- Cross member of a small camera cradle. Each cradle has two, one low in front of the camera and one high behind it; 200 a year.
- Datum: the inner face of the left side plate. The right one is 98.8 mm away.
- Each side plate is 2 mm thick and fixes the member with one M2.5 screw along its axis.
- The front one also carries the camera's tray, which lies under it on M2.5 screws 15.8 and 85.8 mm from the datum.
- The rear one backs a 6 mm wide foam strip.
- The lens surround comes down to 4.5 mm above the front member's axis.
- Load: a 30 N knock at mid-length.

Both positions ask for the same length and the same end threads, so one piece serves twice. The rear one just leaves its two tray holes empty, which costs less than keeping two kinds in stock.

It is 6 mm square 6061-T6 bar, sawn to 98.8 mm. The square gives the tray and the foam a flat seat, and passes 1.5 mm under the lens surround. An M2.5 thread in the end still has 1.75 mm of metal round it.

Bending is mild: 30 N x 98.8 mm / 4 = 741 N·mm over 36 mm³ is 21 MPa. The end threads are 7 mm deep, in blind holes drilled to 8.35 mm, which are cleared of chips before the screws go in. The two cross holes are tapped right through.

The model, in CadQuery:

```python
"""Tray rail.

The origin is the middle of the bar, so the left side plate's inner face lies at x = -49.4; the tray lies on the -z side.
CHEEK_X, PULLEY_X and TRAY_SCREWS count from a plane 47.8 to the right of that face.
"""

import cadquery as cq

SIDES = (">X", "<X")
PLATE_T = 2
PITCH = {2: 0.4, 2.5: 0.45, 3: 0.5, 4: 0.7}
CORE = {m: round(m - p, 2) for m, p in PITCH.items()}
CHEEK_X = 51
BAR_THREAD = 7
RAIL_W = 6
TRAY_SCREWS = (-32, 38)
BIG_FACE = 3.2
BIG_FLANGE = 0.8
SPACER_RECESS = (8, 0.8)  # across and deep, in a belt pulley on the left side plate's outer face
PULLEY_HUB = BIG_FACE + BIG_FLANGE - SPACER_RECESS[1]
PULLEY_X = PULLEY_HUB - CHEEK_X - PLATE_T  # the left side plate's outer face
RAIL_L = CHEEK_X - PULLEY_X - PLATE_T
RAIL_X = CHEEK_X - RAIL_L / 2


def tapped(body, side, m, depth):
    """Cuts a blind thread and its core hole into the middle of the given side."""
    body = body.faces(side).workplane(origin=(0, 0, 0)).hole(m, depth)
    return body.faces(side).workplane(origin=(0, 0, 0)).hole(CORE[m], depth + 3 * PITCH[m])


rail = cq.Workplane("XY").box(RAIL_L, RAIL_W, RAIL_W)
for side in SIDES:
    rail = tapped(rail, side, 2.5, BAR_THREAD)
rail = (
    rail.faces(">Z")
    .workplane(origin=(-RAIL_X, 0, 0))
    .pushPoints([(x, 0) for x in TRAY_SCREWS])
    .hole(2.5)
)

result = rail
```
